Inside a storage case, gold-plated probe holders must be parked so that their needles hang free. This part holds four of them side by side.

Datum: the vertical face that the holders stand against, and the part's underside.
- Each holder has a horizontal shank of 3.17 mm diameter, 5.6 mm long, with a 0.4 mm root radius, behind a body 6.35 mm square. Beyond 13 mm in front of the face, it reaches 6.4 mm below the shank's axis.
- Nylon thumb screws, 6-32 x 12.7 mm with 8.5 mm heads, clamp the shanks from above.
- The part stands on a flat shelf that begins 5 mm behind the face. Two M3 x 16 cap screws, 20.32 mm apart and 7 mm behind the face, enter inserts flush with the shelf, 5.7 mm long.
- A loosened holder may not roll more than 10 degrees.
- The plating must not be scratched. 1,000 a year.

Gold plating slides in and out here, so the block is acetal: softer than the plating's nickel, and slippery. It is milled from bar with stock drills and taps.

Four bores of 3.3 mm, 7 mm deep, let each body meet the face before its shank bottoms. A countersink to 4.5 mm clears the root radius. The pitch of 10.16 mm leaves 1.7 mm between screw heads and puts both cap screws midway between bores.

The block is 14 mm high. Each thumb screw then has about 7.2 mm of thread above the shank, two diameters. The tapping drill's point stops just above the bore's floor, so the shank lies on a whole surface. Counterbores 3.2 mm deep leave the M3 screws 5.2 mm in their inserts.

A ledge, 6 mm long and 1.8 mm high, runs 0.25 mm under the bodies and limits their roll to about 5 degrees. It ends well before the holders' lower front part.

The part in CadQuery (millimetres):

```python
"""Mount. The origin is under the middle of the face that the probes stand against."""

from math import radians, tan
import cadquery as cq

MOUNT_W = 38
MOUNT_D = 11.5
MOUNT_H = 14
LEDGE_D, LEDGE_H = 6, 1.8
PLACES, PLACE_PITCH = 4, 10.16
BORE_D, BORE_Z, BORE_CSK = 3.3, 5.3, 4.5
BORE_DEPTH = 7
DRILL_POINT = 118
THUMB_Y = 3.3
THUMB_D = 3.5
TAP_DRILL = 2.7
TAP_DEPTH, TAP_DRILL_DEPTH = 8.2, 9.4  # the drill's point stops above the bore's floor, on which the shank lies
CAP_Y = 7
CAP_HOLE = 3.4
CBORE_D = 6
CBORE_DEPTH = 3.2
PLACE_X = [(k - (PLACES - 1) / 2) * PLACE_PITCH for k in range(PLACES)]
CAP_X = [-PLACE_PITCH, PLACE_PITCH]
POINT = 0.5 / tan(radians(DRILL_POINT / 2))


def drilled(d, depth):
    """What a twist drill takes out, down from the origin."""
    return (
        cq.Workplane("XZ")
        .polyline([(0, 1), (0, -depth - d * POINT), (d / 2, -depth), (d / 2, 1)])
        .close()
        .revolve(360, (0, 0, 0), (0, 1, 0))
    )


bore = drilled(BORE_D, BORE_DEPTH).union(drilled(BORE_CSK, 0)).rotate((0, 0, 0), (1, 0, 0), 90)
tap_drill = drilled(TAP_DRILL, TAP_DRILL_DEPTH)

part = cq.Workplane("XY").box(MOUNT_W, MOUNT_D, MOUNT_H, centered=(True, False, False))
part = part.union(
    cq.Workplane("XY", origin=(0, -LEDGE_D, 0)).box(MOUNT_W, LEDGE_D, LEDGE_H, centered=(True, False, False))
)
for x in PLACE_X:
    part = part.cut(bore.translate((x, 0, BORE_Z)))
    part = part.cut(tap_drill.translate((x, THUMB_Y, MOUNT_H)))

result = (
    part.faces(">Z")
    .workplane(origin=(0, 0, MOUNT_H))
    .pushPoints([(x, THUMB_Y) for x in PLACE_X])
    .hole(THUMB_D, TAP_DEPTH)
    .faces(">Z")
    .workplane(origin=(0, 0, MOUNT_H))
    .pushPoints([(x, CAP_Y) for x in CAP_X])
    .cboreHole(CAP_HOLE, CBORE_D, CBORE_DEPTH)
)
```
